- Holds a 9 g servo against a 3 mm plate in a small robot arm; 900 a year.
- Datum: the servo's shaft, x along its body.
- The body is 23 x 12.2 mm with its middle at x = 5.5. Its flanges are 2.5 mm thick and 32 mm across the ends, and lie on the plate.
- The plate has M3 threads at x = 5.5, y = ±10.5.
- The collar goes on over the body's far end, where the lead sticks out to x = -7, 4 mm wide.
- The servo stalls at 0.17 N m; the plate's own opening takes the turning load, so the collar only has to press.
- Fitted by pupils with a screwdriver.

The collar has to press on two flanges with screws that stand beside the body, not beyond its ends. A flat ring does this by bending, and 3 mm acrylic can be laser-cut to that shape.

The ring is 38 x 29 mm with 10 mm corners. Its 23.3 x 12.5 mm window lets the body through and leaves 4.35 mm of each flange under the ring. A notch at one end of the window passes the lead. The screw holes are 3.2 mm.

The screws are set by depth, a quarter turn past touching, which is 0.125 mm. Over a 27.7 mm span this bends the ring to 6 x 3000 x 3 x 0.125 / 27.7² = 9 MPa, or about 14 MPa across the screw holes. A full turn would bring four times that and could crack it, so the building instructions must say so.

The model, in build123d:

```python
"""Servo collar. Springs on the servo's flanges: its two screws are set by depth and not by torque, a quarter turn past touching."""

from build123d import *

SHEET = 3
FREE_D = 3.2
SIDES = (-1, 1)
SERVO_L = 23
SERVO_W = 12.2
SERVO_OFFSET = 5.5
SERVO_BOTTOM = -18.5
LEAD_EXIT = (SERVO_OFFSET - SERVO_L / 2 - 1, 0, SERVO_BOTTOM + 3)
COLLAR_L, COLLAR_W, COLLAR_R, COLLAR_SCREW = 38, 29, 10, 10.5


def holes(points, d):
    with Locations(*points):
        Circle(d / 2, mode=Mode.SUBTRACT)


def windows(points, w, h):
    with Locations(*points):
        Rectangle(w, h, mode=Mode.SUBTRACT)


def port(at, w, h, r=1.5):
    with Locations(at):
        RectangleRounded(w, h, r, mode=Mode.SUBTRACT)


def servo_window(shaft, way=1, lead_notch=False):
    """The opening for an SG90 whose body lies toward +x (way = 1) or -x from its shaft."""
    port((shaft[0] + way * SERVO_OFFSET, shaft[1]), SERVO_L + 0.3, SERVO_W + 0.3, 0.9)
    if lead_notch:
        windows([(shaft[0] + way * LEAD_EXIT[0], shaft[1])], 3, 4.6)


with BuildPart() as collar:
    with BuildSketch():
        with Locations((SERVO_OFFSET, 0)):
            RectangleRounded(COLLAR_L, COLLAR_W, COLLAR_R)
            holes([(0, side * COLLAR_SCREW) for side in SIDES], FREE_D)
        servo_window((0, 0), lead_notch=True)
    extrude(amount=SHEET)

result = collar.part
```
